- Job: carries a servo motor's torque to the first gear wheel of a robot joint. The same pinion serves two joints; 2,400 a year.
- All distances run from the motor's flange face along its shaft.
- Shaft: Ø28, ending at 58, with a Ø30 shoulder at 27. Its 8 × 7 key lies from 30 to 52. An M10 thread in its end can draw a hub on.
- Wheels: module 2, 20° pressure angle. One has 116 teeth at 144 mm centres and lies from 33 to 55. The other has 60 teeth at 88 mm centres and lies from 29 to 51.
- Load: 62 N m at peak, reversing, up to 4,375 rpm, in oil.
- It enters one housing through a Ø70 hole.
- No fitting force may pass through the motor's bearings.
- The shop cannot grind tooth flanks.

The centre distances leave no choice of teeth: 144 mm with 116, or 88 mm with 60, both give 28. The tip diameter is 60 mm, which passes the Ø70 hole.

The two wheels together occupy 29 to 55 mm from the flange. A pinion 28 mm wide, set against the shoulder at 27, covers both, so one part number does.

The peak tooth force is 62 / 0.028 = 2.2 kN. I use 42CrMo4 bar that is already tempered. Turning, bore grinding and broaching come first and hobbing last, since a later quench would distort flanks that we cannot grind.

The bore is 0.025 mm smaller than the shaft. Warmed from 20 to 200 °C it grows by 28 × 180 × 0.0000115 = 0.058 mm, so the pinion slides on with 0.033 mm of play and needs no press. The keyway runs right through for the broach. The tooth ends have 1 mm chamfers.

The model, in build123d:

```python
"""Main pinion. Its z starts at the face that meets the shaft's shoulder, 27 from the motor's flange, and runs toward the shaft's end."""

import math
from types import SimpleNamespace as Sizes
from build123d import *

def polar(radius, angle):
    return radius * math.cos(math.radians(angle)), radius * math.sin(math.radians(angle))


def evenly(count, start=0):
    return [start + 360 * k / count for k in range(count)]


M23_PLUG = Sizes(m=23, pitch=1, socket=8, nut=(26, 16), d=22, high=28, tail=42)  # IEC 61984 round plug, angled
LARGE_MOTOR = Sizes(side=150, corner=74, flange=14, length=268, split=150, cap=23, lid=(105, 15), wall=4, pcd=165, m=10, screw=25, pilot=(130, 7), shaft=(28, 58), centre=(10, 22), fit=0.025, shoulder=27,
                    key=(8, 7, 22), key_z=41, keyway=(4, 3.3), stator=(136, 84, 104), bearing=(30, 62, 16), front=None, brake=(122, 42), resolver=(52, 22), plug=M23_PLUG, sockets=(-208, 16))
MAIN_PINION = Sizes(module=2, teeth=28, wide=28, motor=LARGE_MOTOR, z=27)
BACKLASH = 0.04  # off the tooth thickness of each gear, so that a pair has 0.08 of play


def outline(points):
    """A closed sketch through the points; a third number rounds that corner."""
    with BuildSketch() as sketch:
        area = sum(a[0] * b[1] - b[0] * a[1] for a, b in zip(points, [*points[1:], points[0]]))
        Polygon(*[p[:2] for p in (points if area > 0 else points[::-1])], align=None)
        for p in points:
            if len(p) > 2:
                fillet(sketch.vertices().sort_by_distance((p[0], p[1], 0))[0], p[2])
    return sketch.sketch


def pad(plane, sketch, height, mode=Mode.ADD, taper=0):
    return extrude(plane * sketch, height, dir=plane.z_dir, taper=taper, mode=mode)


def spin(plane, sketch, mode=Mode.ADD):
    """Revolves a sketch of (radius, height) about the plane's axis."""
    return revolve(Plane(plane.origin, plane.x_dir, -plane.y_dir) * sketch, Axis(plane.origin, plane.z_dir), mode=mode)


def teeth_outline(gear):
    """Involute teeth of 20 degrees, with one tooth on +x."""
    pitch_r = gear.module * gear.teeth / 2
    base_r, root_r, tip_r = pitch_r * math.cos(math.radians(20)), pitch_r - 1.25 * gear.module, pitch_r + gear.module

    def half_angle(r):
        roll = math.acos(min(base_r / r, 1))
        at_pitch = (math.pi / 2 * gear.module - BACKLASH) / (2 * pitch_r) + math.tan(math.radians(20)) - math.radians(20)
        return math.degrees(at_pitch - math.tan(roll) + roll)
    start, step, edges = max(base_r, root_r), 360 / gear.teeth, []
    for middle in evenly(gear.teeth):
        up, down = ([polar(r, middle + side * half_angle(r)) for r in (start, (start + tip_r) / 2, tip_r)] for side in (-1, 1))
        feet = [polar(root_r, middle + a) for a in (-half_angle(start), half_angle(start), step - half_angle(start))]
        edges += [Edge.make_three_point_arc(*up), Edge.make_line(up[2], down[2]), Edge.make_three_point_arc(*down), Edge.make_line(feet[1], feet[2])]
        if start > root_r:
            edges += [Edge.make_line(feet[0], up[0]), Edge.make_line(down[0], feet[1])]
    return Face(Wire(edges))


def tip_diameter(gear):
    return gear.module * (gear.teeth + 2)


def gear_blank(gear, bore, recess=0):
    """The turned section, with chamfered tips and a lead-in; a recess takes the screw heads."""
    r, tip, edge = bore / 2, tip_diameter(gear) / 2, gear.module / 2
    top = [(recess / 2, gear.wide), (recess / 2, gear.web), (r, gear.web)] if recess else [(r, gear.wide)]
    return [(r, 0.5), (r + 0.5, 0), (tip - edge, 0), (tip, edge), (tip, gear.wide - edge), (tip - edge, gear.wide), *top]


def hub_bore(motor):
    return motor.shaft[0] - motor.fit


def keyed_bore(motor, length):
    with BuildSketch() as bore:
        Circle(hub_bore(motor) / 2)
        Rectangle(motor.shaft[0] / 2 + motor.keyway[1], motor.key[0], align=(Align.MIN, Align.CENTER))
    pad(Plane.XY, bore.sketch, length, Mode.SUBTRACT)


gear = MAIN_PINION

with BuildPart() as part:
    spin(Plane.XY, outline(gear_blank(gear, hub_bore(gear.motor))))
    pad(Plane.XY, teeth_outline(gear), gear.wide, Mode.INTERSECT)
    keyed_bore(gear.motor, gear.wide)

result = part.part
```
